- Job: close the back of a stepper motor, hold the rear bearing and let the leads out.
- Datum: the stator's rear face and the axis, distances toward the rear. Y points to the leads' side.
- Stator bore 49 mm. Outside 85.85 mm square, corners cut back to 29 mm from both centrelines.
- Bearing 40 mm across, from −1 to 11 mm. It must slide. Behind it lie a spring 1.9 mm high, pushing with up to 83 N, and a 0.5 mm shim.
- Shaft 17 mm across, ending at 16 mm.
- Four M4 screws clamp the motor with 2,500 N each, at (39, 25) mm and every 90° seen from behind. Tips at 11.5 mm.
- Winding and wiring reach 11.3 mm, between 25.7 mm from the axis and an octagon 38.9 mm from axis to sides.
- A rubber grommet sits in the +Y wall, its neck 8.5 mm wide and centred at 8 mm. It is already on the leads when the bell arrives.
- 20,000 a year.

Since the grommet is already threaded on the leads, the wall needs an open notch that slides over it. I make it a U that opens toward the stator. It widens that way with 2° of draft a side, so the die forms it without a slide.

The bell is die-cast in A380, with a winding room 13.5 mm deep. The wiring ends 2.2 mm short of its floor. A 48.97 mm spigot and the 40.02 mm bearing seat are turned together, which centres the bearing on the stator's bore and lets its ring slide. The seat's floor is at 13.4 mm: bearing, spring and shim add up to exactly that.

The M4 threads are tapped straight through the aluminium. The screws engage over about 11 mm, nearly three diameters, so no inserts are needed. The bell is 16.5 mm long and stands 0.5 mm beyond the shaft's end.

Straight outer walls would drag in the die over all of those 16.5 mm. So they have 1° of draft a side, narrowing toward the rear: that takes 0.3 mm off each side at the back and nothing at the stator. Under the grommet's flange, which is 13.5 mm long, the wall falls away by 0.24 mm. I ask the grommet's designer to slope the flange's underside by the same 1°, as a level one would leave that gap at its rear end.

The part in FreeCAD (millimetres):

```python
"""Rear bell. z = 0 is the stack's face."""

import math
import FreeCAD as App
import Part
from FreeCAD import Vector

FRAME = 85.85
FRONT_LENGTH = 17.5
STACK_LENGTH = 121  # stacked to this height within 0.3, whatever the strip's gauge: the bearings' preload stays within 57 to 83 N
REAR_LENGTH = 16.5
RELIEF_AT = 29  # the corner reliefs, which clear the mounting bolts, begin here
RELIEF_EDGE_R = 3.5
RELIEF_ROOT_R = 6
EDGE_BREAK = 0.3
LEAD_IN = 0.5
HALF = FRAME / 2
STACK_END = FRONT_LENGTH + STACK_LENGTH
OPENING_D = 18.5
TIE_AT = (39, 25)
TIE_D = 4
BORE_D = 49  # of the stator; each bell's spigot is centred in it
SPIGOT_D = BORE_D - 0.03
SPIGOT_H = 2
SPIGOT_RUNOUT = 0.5
HUB_D = 50
ROOM_APOTHEM = 40.2
ROOM_DEPTH = 13.5
ROOM_CORNER_R = 4
ROOM_FILLET = 1.5
CAST_DRAFT = 2
OUTER_DRAFT = 1  # of the outer walls, which narrow toward the rear
BEARING_W = 12
SEAT_D = 40.02  # H7: the front ring is bonded and locates the rotor, the rear one slides
SEAT_RELIEF_D = 34  # shared with the front bell, where the bearing lies on the shoulder; here the spring and shim lie between
SEAT_RELIEF_DEPTH = 0.8
WAVE_HIGH = 1.9  # 70 N at this height
SHIM_T = 0.5
REAR_BEARING_AT = 137.5
REAR_SEAT_FLOOR = REAR_BEARING_AT + BEARING_W + WAVE_HIGH + SHIM_T
POLES = 8
POLE_PITCH = 360 / POLES
GROMMET_NECK = 8.5
GROMMET_LIP_AT = 39
EXIT_AT = 8  # from the stack


def turned(point, degrees):
    """A point of the cross section, turned about the shaft; what follows x and y is kept."""
    x, y, *rest = point
    c, s = math.cos(math.radians(degrees)), math.sin(math.radians(degrees))
    return (x * c - y * s, x * s + y * c, *rest)


def four(point):
    return [turned(point, 90 * k) for k in range(4)]


def rounded_polygon(corners, z=0):
    """A closed wire at height z through corners (x, y, radius)."""
    points = [Vector(x, y, z) for x, y, r in corners]
    arcs = []
    for i, corner in enumerate(points):
        r = corners[i][2]
        before = (points[i - 1] - corner).normalize()
        after = (points[(i + 1) % len(points)] - corner).normalize()
        inward = (before + after).normalize()
        half_angle = before.getAngle(after) / 2
        tangent = r / math.tan(half_angle)
        arcs.append((corner + before * tangent,
                     corner + inward * (r / math.sin(half_angle) - r),
                     corner + after * tangent))
    edges = []
    for arc, following in zip(arcs, arcs[1:] + arcs[:1]):
        edges.append(Part.Arc(*arc).toShape())
        edges.append(Part.LineSegment(arc[2], following[0]).toShape())
    return Part.Wire(edges)


def octagon(apothem, radius):
    corner = (apothem, apothem * math.tan(math.pi / POLES), radius)
    return [turned(corner, k * POLE_PITCH) for k in range(POLES)]


def body_corners(inset=0):
    """The square with four corner reliefs that the stack and both bells share, its walls moved inward by inset."""
    half, relief = HALF - inset, RELIEF_AT - inset
    quarter = [(half, relief, RELIEF_EDGE_R - inset),
               (relief, relief, RELIEF_ROOT_R + inset),
               (relief, half, RELIEF_EDGE_R - inset)]
    return [turned(corner, 90 * k) for k in range(4) for corner in quarter]


def bell_room():
    """The cast room for the end turns, from the stack's face along +z, round the bearing hub."""
    draft = ROOM_DEPTH * math.tan(math.radians(CAST_DRAFT))
    mouth = rounded_polygon(octagon(ROOM_APOTHEM, ROOM_CORNER_R))
    end = rounded_polygon(octagon(ROOM_APOTHEM - draft, ROOM_CORNER_R - draft), ROOM_DEPTH)
    room = Part.makeLoft([mouth, end], True, True)
    room = room.cut(Part.makeCone(HUB_D / 2, HUB_D / 2 + draft, ROOM_DEPTH))
    return room.makeFillet(ROOM_FILLET, [e for e in room.Edges if e.CenterOfMass.z > ROOM_DEPTH - 0.01])


def revolved(profile):
    """A solid of revolution about z through points (radius, z)."""
    points = [Vector(r, 0, z) for r, z in profile]
    face = Part.Face(Part.makePolygon(points + points[:1]))
    return face.revolve(Vector(0, 0, 0), Vector(0, 0, 1), 360)


def spigot():
    """The hub's turned end, which enters the stator's bore: z = 0 is the stack's face."""
    r = SPIGOT_D / 2
    return revolved([(0, SPIGOT_RUNOUT), (0, -SPIGOT_H), (r - LEAD_IN, -SPIGOT_H), (r, LEAD_IN - SPIGOT_H), (r, SPIGOT_RUNOUT)])


def seat_profile(floor, outside):
    """Bearing seat, relief and shaft opening as (radius, z), from the spigot's end to the bell's outside."""
    r, relief, opening, step = SEAT_D / 2, SEAT_RELIEF_D / 2, OPENING_D / 2, floor + SEAT_RELIEF_DEPTH
    return [(r + LEAD_IN, -SPIGOT_H), (r, LEAD_IN - SPIGOT_H), (r, floor), (relief, floor), (relief, step), (opening, step), (opening, outside)]


def bell(length, floor, outside):
    """The bell's drafted outline, room, spigot and bearing seat. z = 0 is the stack's face."""
    draft = length * math.tan(math.radians(OUTER_DRAFT))
    outline = rounded_polygon(body_corners())
    rear = rounded_polygon(body_corners(draft), length)
    bore = revolved([(0, -SPIGOT_H), *seat_profile(floor, outside), (0, outside)])
    part = Part.makeLoft([outline, rear], True, True)
    part = part.cut(bell_room())
    part = part.cut(Part.makeCylinder(HUB_D / 2 + 1, SPIGOT_RUNOUT))
    part = part.fuse(spigot()).removeSplitter()
    return part.cut(bore).removeSplitter()


def neck_face(at):
    """The U of the lead notch, upright at y = at: it opens toward the stack, with the casting's draft."""
    r = GROMMET_NECK / 2
    x, y = turned((r, 0), CAST_DRAFT)
    mouth = x + (EXIT_AT + y) * math.tan(math.radians(CAST_DRAFT))
    left, right = Vector(-x, at, EXIT_AT + y), Vector(x, at, EXIT_AT + y)
    sides = Part.makePolygon([left, Vector(-mouth, at, 0), Vector(mouth, at, 0), right])
    arc = Part.Arc(right, Vector(0, at, EXIT_AT + r), left).toShape()
    return Part.Face(Part.Wire(sides.Edges + [arc]))


body = bell(REAR_LENGTH, REAR_SEAT_FLOOR - STACK_END, REAR_LENGTH)
notch = neck_face(HALF).extrude(Vector(0, GROMMET_LIP_AT - HALF, 0))

rear_face = max(body.Faces, key=lambda f: f.CenterOfMass.z)
part = body.makeChamfer(EDGE_BREAK, rear_face.OuterWire.Edges)
part = part.cut(notch)
for x, y in four(TIE_AT):  # tapped through, with a lead-in for the screw
    part = part.cut(Part.makeCylinder(TIE_D / 2, REAR_LENGTH, Vector(x, y, 0)))
    part = part.cut(Part.makeCone(TIE_D / 2 + EDGE_BREAK, TIE_D / 2, EDGE_BREAK, Vector(x, y, 0)))

result = part.removeSplitter()
Part.show(result)
```
